One station of a pipette carousel. It must take pipette A or B, changed by hand (under 25 N) without tools or spare pieces. Datum: carousel axis, and z = 0 at the rotor's flange.

- Rotor face 21.6 mm out, 24.9 mm wide. Two noses at ±8.8 mm, z = 97 to 102.5: half-round heads of 1.3 mm radius, flats 23.4 mm out, necks 1.2 mm.
- Flange holes: 2.6 mm, 23.15 mm out at ±6 mm, with 0.5 mm lips, wider below.
- The handle's flange closes above at z = 103.5, with a groove 1 mm deep at radius 23 to 26 mm.
- Neighbours every 60°.
- A: hook 18 mm wide, reaching 40 mm from the pipette's axis; head 22 mm; body 24 mm thick 90 mm lower.
- B: 28 mm collar on a 24 mm body.
- Pipette axis 72 mm out, support above z = 85.
- Load 10 N in a jerk; ethanol wipes.
- 120,000 a year.

A and B need different supports, so I put one at each end and let the user turn the holder over. A saddle between two cheeks takes A's hook, its crest at z = 99.8. A fork with a 25.6 mm opening steadies A's body, or when turned to the top carries B's collar. Cheeks and fork tips flare to guide the pipette in.

For this, both ends have the same two grooves and two barbed pegs. The holder goes on 6 mm high, where pockets let the noses in, then slides down. The spine is its own spring. Pads 0.8 mm high, 35 mm from each end, hold it off the rotor, so the lower end can bend inward by the 0.65 mm that the barbs need. It stays bent by 0.35 mm and doesn't rattle.

ASA injection moulding with slides forms all this in one piece. The fork's arm is an I-section with a 2.2 mm web, which avoids thick plastic.

The model, in build123d:

```python
"""Holder."""

from build123d import *

STATIONS = 6
PITCH = 360 / STATIONS
WALL, DRAFT, PLAY = 2.5, 0.6, 0.15  # play on each side of a moulded fit
THROUGH = 30
UP = (Align.CENTER, Align.CENTER, Align.MIN)
ROTOR_H = 102.5
APOTHEM = 21.6
NOSE_X, NOSE_Y, NOSE_R, NOSE_NECK, NOSE_H, NOSE_PLAY = 23.4, 8.8, 1.3, 1.2, 5.5, 0.12  # half-round heads, whose flat backs hold a holder's lips
NOSES = [(NOSE_X, NOSE_Y), (NOSE_X, -NOSE_Y)]
BACK_X, SPINE_R, SEAM = 22.4, 27.4, 0.8
CHANNEL_W, CHANNEL_DEPTH = 9.6, 2.4
LATCH_SLIDE = 6
BACK_RIB = 1.8
PAD_Z = 35
PAD_L = 6
BARB = 0.3
BARB_H = 0.45
LIP = 0.5
PEG_X, PEG_Y, PEG_D, PEG_TIP_D, PEG_H = 23.8, 6, 2, 1.4, 2
PLATE, WEB, EDGE_R = 2, 2.2, 0.6
FORK_TIP, FORK_NECK, CUP_X, CUP_R, CUP_TIP_R, CUP_H = 79.5, 11.8, 58, 18, 14.2, 11.5
THROAT_X, THROAT_R, SEAT_W = 72.5, 12.8, 3  # for a pipette's body and collar, which follow no standard
THROAT_PLANE = Plane((FORK_TIP, 0, 9.7), x_dir=(1, 0, -0.13), z_dir=(0.13, 0, 1))  # where the opening is narrowest
FORK_TOP = [(BACK_X, 24), (50, 16.5), (FORK_TIP, 12.2)]
FORK_ROOF = [(BACK_X, 21.6), (40, 16.5), (CUP_X, 12.8)]
FORK_BOTTOM = [(46, 0), (63, 1.7), (FORK_TIP, 6.3)]
FORK_WAIST = [(42, FORK_NECK), (48, FORK_NECK), (53, 16.2), (CUP_X + 1, 18.6)]
CRADLE_TIP, CRADLE_Z, CHEEK_T = 72, 86, 2.3
CHEEK = [(BACK_X, 11.2), (30, 12), (42, 13.3), (58, 14.1), (CRADLE_TIP + 1, 14.3)]
CHEEK_TOP = [(32, ROTOR_H), (52, 101.6), (CRADLE_TIP, 99)]
CHEEK_BOTTOM = [(BACK_X, CRADLE_Z), (40, CRADLE_Z), (50, 92.5), (CRADLE_TIP, 93.5)]
SADDLE = [(22, 88.6, 22, 88.8), (32, 91.8, 32, 92.8), (38.5, 97, 38.5, 99), (46, 99.8, 50, 102.4), (53.5, 97.8, 66, 100.8), (57, 91, 73, 91)]
ARCH = [(22, 86.4, 22, 87), (33, 89.6, 33.5, 90.6), (39.8, 94.8, 39.8, 96.8), (46, 97.5, 50, 99.6), (51.5, 96.2, 60, 98.8), (53.8, 90.5, 63, 90.5)]


def corners(sketch, *points):
    """The sketch's vertices nearest to the points."""
    return [sketch.vertices().sort_by_distance((*p, 0))[0] for p in points]


def keyholes(play):
    """The section of a station's two noses, or with play of a holder's grooves. They are closest along the radius, to guide the foot."""
    flat = NOSE_X - play / 3
    with BuildSketch() as pair:
        with Locations((flat, NOSE_Y), (flat, -NOSE_Y)):
            Circle(NOSE_R + play)
        split(bisect_by=Plane.YZ.offset(flat))
        with Locations(NOSES):
            Rectangle(NOSE_X - APOTHEM + 0.5, NOSE_NECK + 2 * play, align=(Align.MAX, Align.CENTER))
    return pair.sketch


def saddle_body(rows):
    """All that lies under a face of the saddle, which rises and sweeps forward toward the cheeks."""
    sections, knots, floor = (-15, -10, 0, 10, 15), [0, 10, 18, 27, 36, 44], CRADLE_Z - 2
    with BuildPart() as body:
        for y in sections:
            f = abs(y / sections[-1]) ** 2.5
            points = [(x0 + f * (x1 - x0), z0 + f * (z1 - z0)) for x0, z0, x1, z1 in rows]
            with BuildSketch(Plane.XZ.offset(y)):
                with BuildLine():
                    add(Edge.make_spline(points, parameters=knots))
                    Polyline(points[-1], (points[-1][0], floor), (points[0][0], floor), points[0])
                make_face()
        loft()
    return body.part


def cheek_plan(inset):
    """The cradle from above, between the cheeks' outer faces or an inset from them."""
    side = [(x, y - inset) for x, y in CHEEK]
    with BuildSketch() as plan:
        with BuildLine():
            Spline(side)
            mirror(about=Plane.XZ)
            for x, y in (side[0], side[-1]):
                Line((x, y), (x, -y))
        make_face()
    return plan.sketch


def cradle_side():
    with BuildSketch() as side:
        with BuildLine():
            ThreePointArc(CHEEK_TOP)
            Polyline(CHEEK_TOP[0], (BACK_X, ROTOR_H), *CHEEK_BOTTOM, CHEEK_TOP[-1])
        make_face()
        fillet(corners(side, CHEEK_TOP[-1], CHEEK_BOTTOM[-1]), 2)
    return side.sketch


def mouth(tip, half_width):
    """The flare between two tips, from above, which leads a pipette in."""
    with BuildSketch() as flare:
        Polygon((tip - 2, 0), (tip - 2, half_width - 0.4), (tip + 0.5, half_width + 1), (tip + 0.5, 0), align=None)
        mirror(about=Plane.XZ)
    return flare.sketch


def cradle():
    """The end that takes a pipette's finger hook: two cheeks and the saddle between them."""
    with BuildPart() as trough:
        for z, inset in ((CRADLE_Z, CHEEK_T + 0.3), (ROTOR_H + 1, CHEEK_T)):
            with BuildSketch(Plane.XY.offset(z)):
                add(cheek_plan(inset))
        loft()
        with Locations((0, 0, CRADLE_Z)):
            Cone(SPINE_R + 0.3, SPINE_R + 0.05, ROTOR_H + 2 - CRADLE_Z, align=UP, mode=Mode.SUBTRACT)
        add(saddle_body(SADDLE), mode=Mode.SUBTRACT)
    with BuildPart() as end:
        extrude(Plane.XZ * cradle_side(), amount=THROUGH, both=True)
        extrude(cheek_plan(0), amount=ROTOR_H + 1, mode=Mode.INTERSECT)
        fillet([e for e in end.edges() if abs(e.center().Y) > 1 and e.center().X > BACK_X + 1 and e.center().Z > CHEEK_BOTTOM[2][1]], EDGE_R)
        add([trough.part, saddle_body(ARCH)], mode=Mode.SUBTRACT)
        flare = Plane.XY.offset(CRADLE_Z) * mouth(CRADLE_TIP, CHEEK[-1][1] - CHEEK_T - 0.3)
        extrude(flare, amount=ROTOR_H - CRADLE_Z, dir=(0, 0, 1), taper=-DRAFT, mode=Mode.SUBTRACT)
    return end.part


def cup_plan(inset):
    """The fork's cup from above: round at the back, narrowing toward the tips."""
    r, tip_x, tip_y = CUP_R - inset, FORK_TIP + 4, CUP_TIP_R - inset
    with BuildSketch() as plan:
        with BuildLine():
            ThreePointArc((CUP_X, -r), (CUP_X - r, 0), (CUP_X, r))
            for way in (1, -1):
                TangentArc((CUP_X, way * r), (tip_x, way * tip_y), tangent=(1, 0))
            Line((tip_x, tip_y), (tip_x, -tip_y))
        make_face()
    return plan.sketch


def throat_plan(margin):
    """The fork's opening from above."""
    with BuildSketch() as plan:
        with Locations((THROAT_X, 0)):
            SlotCenterPoint((10, 0), (0, 0), 2 * (THROAT_R + margin))
    return plan.sketch


def fork_side():
    with BuildSketch() as side:
        with BuildLine():
            ThreePointArc(FORK_TOP)
            ThreePointArc(FORK_BOTTOM)
            Polyline(FORK_TOP[0], (BACK_X, 0), FORK_BOTTOM[0])
            Line(FORK_TOP[-1], FORK_BOTTOM[-1])
        make_face()
        fillet(corners(side, FORK_TOP[-1], FORK_BOTTOM[-1]), 0.8)
    return side.sketch


def fork():
    """The end that steadies a pipette's body, or reversed carries one by its collar: a cup on an I-section arm."""
    web = Plane.XZ.offset(-WEB / 2)
    with BuildPart() as pockets:
        with BuildSketch(web):  # behind the cup
            with Locations((BACK_X, PLATE + 0.3)):
                Rectangle(THROUGH, CUP_H - PLATE + 0.5, align=Align.MIN)
        extrude(amount=-CUP_R, taper=-1.5)
        extrude(cup_plan(0), amount=THROUGH, dir=(0, 0, 1), mode=Mode.SUBTRACT)
        with BuildSketch(web):  # under the top plate, running out in a slit over the cup
            with BuildLine():
                ThreePointArc(FORK_ROOF)
                SagittaArc(FORK_ROOF[-1], (CUP_X, CUP_H), EDGE_R)
                Polyline((CUP_X, CUP_H), (BACK_X, CUP_H), FORK_ROOF[0])
            make_face()
        extrude(amount=CUP_R, dir=(0, 1, 0), taper=-1.5)
        extrude(throat_plan(SEAT_W + 1.3), amount=THROUGH, mode=Mode.SUBTRACT)
        mirror(about=Plane.XZ)
    with BuildPart() as end:
        extrude(Plane.XZ * fork_side(), amount=THROUGH, both=True)
        with BuildSketch():
            add(cup_plan(0))
            Rectangle(CUP_X, 2 * FORK_NECK, align=(Align.MIN, Align.CENTER))
        extrude(amount=THROUGH, mode=Mode.INTERSECT)
        fillet([e for e in end.edges() if abs(e.center().Y) > FORK_NECK + 1], EDGE_R)
        add(pockets.part, mode=Mode.SUBTRACT)
        with BuildSketch(Plane.XY.offset(CUP_H + EDGE_R)) as waist:  # of the top plate
            Polygon(*FORK_WAIST, (FORK_WAIST[-1][0], THROUGH), (FORK_WAIST[0][0], THROUGH), align=None)
            fillet(corners(waist, *FORK_WAIST[1:3]), 6)
            mirror(about=Plane.XZ)
        extrude(amount=THROUGH, mode=Mode.SUBTRACT)
        loft([cup_plan(PLATE - 0.2), Pos(0, 0, CUP_H - WEB) * cup_plan(PLATE + 0.1)], mode=Mode.SUBTRACT)  # the cup's hollow
        extrude(throat_plan(0) + mouth(FORK_TIP, THROAT_R), amount=THROUGH, dir=(0, 0, 1), mode=Mode.SUBTRACT)
        with BuildSketch(Plane.XY.offset(CUP_H - WEB)):  # seat for a collar
            with Locations((-SEAT_W, 0)):
                add(throat_plan(-0.1))
        extrude(amount=SEAT_W + 0.2, taper=45, mode=Mode.SUBTRACT)
        with BuildSketch(THROAT_PLANE):  # lead-in
            with Locations((-FORK_TIP, 0)):
                add(throat_plan(-0.2))
        extrude(amount=SEAT_W + 1, taper=-40, mode=Mode.SUBTRACT)
    return end.part


def peg():
    """A peg, z from the holder's end. Barb and lead-in face outward; the inner side is straight."""
    with BuildPart() as part:
        for z, d in ((0, PEG_D), (LIP, PEG_D), (LIP + BARB_H, PEG_D + BARB), (PEG_H, PEG_TIP_D)):
            with BuildSketch(Plane(((d - PEG_D) / 2, 0, z))):
                Circle(d / 2)
        loft(ruled=True)
    return part.part


entry = NOSE_H + LATCH_SLIDE
with BuildPart() as holder:
    with BuildSketch():  # spine
        Circle(SPINE_R)
        with Locations((SEAM, 0)):
            Polygon((0, 0), *(Vector(2 * SPINE_R, 0).rotate(Axis.Z, a) for a in (-PITCH / 2, PITCH / 2)), align=None, mode=Mode.INTERSECT)
        split(bisect_by=Plane.YZ.offset(BACK_X))
    extrude(amount=ROTOR_H)
    add([cradle(), fork()])
    with BuildSketch():
        with BuildLine():
            channel = SagittaArc((BACK_X, CHANNEL_W / 2), (BACK_X, -CHANNEL_W / 2), CHANNEL_DEPTH)
            Line(channel @ 0, channel @ 1)
        make_face()
    extrude(amount=ROTOR_H, mode=Mode.SUBTRACT)
    with BuildSketch(Plane.XY, Plane.XY.offset(ROTOR_H - NOSE_H)):  # both ends are alike, so that the holder can be reversed
        add(keyholes(NOSE_PLAY))
    extrude(amount=NOSE_H, mode=Mode.SUBTRACT)
    with BuildSketch(Plane.XY.offset(NOSE_H), Plane.XY.offset(ROTOR_H - entry)):  # pockets through which the noses enter
        with Locations(NOSES):
            SlotCenterPoint((-1, 0), (0, 0), 2 * (NOSE_R + PLAY) + 0.1)
    extrude(amount=LATCH_SLIDE, mode=Mode.SUBTRACT)
    with BuildSketch(Plane.XY.offset(entry + PLATE)):  # between them the spine is cored, with a rib on each side of the channel
        Circle(SPINE_R - WALL)
        Rectangle(2 * SPINE_R, 2 * NOSE_Y + 2, mode=Mode.INTERSECT)
        Rectangle(2 * SPINE_R, CHANNEL_W + 2 * BACK_RIB, mode=Mode.SUBTRACT)
    extrude(amount=ROTOR_H - 2 * (entry + PLATE), mode=Mode.SUBTRACT)
    with Locations([(BACK_X, 0, z) for z in (PAD_Z + PAD_L / 2, ROTOR_H - PAD_Z - PAD_L / 2)]), GridLocations(0, CHANNEL_W + BACK_RIB, 1, 2):  # pads
        Box(BACK_X - APOTHEM, BACK_RIB - 0.4, PAD_L, align=(Align.MAX, Align.CENTER, Align.CENTER))
    with Locations(Location((PEG_X, 0, 0), (180, 0, 0)), (PEG_X, 0, ROTOR_H)), GridLocations(0, 2 * PEG_Y, 1, 2):
        add(peg())

result = holder.part
```
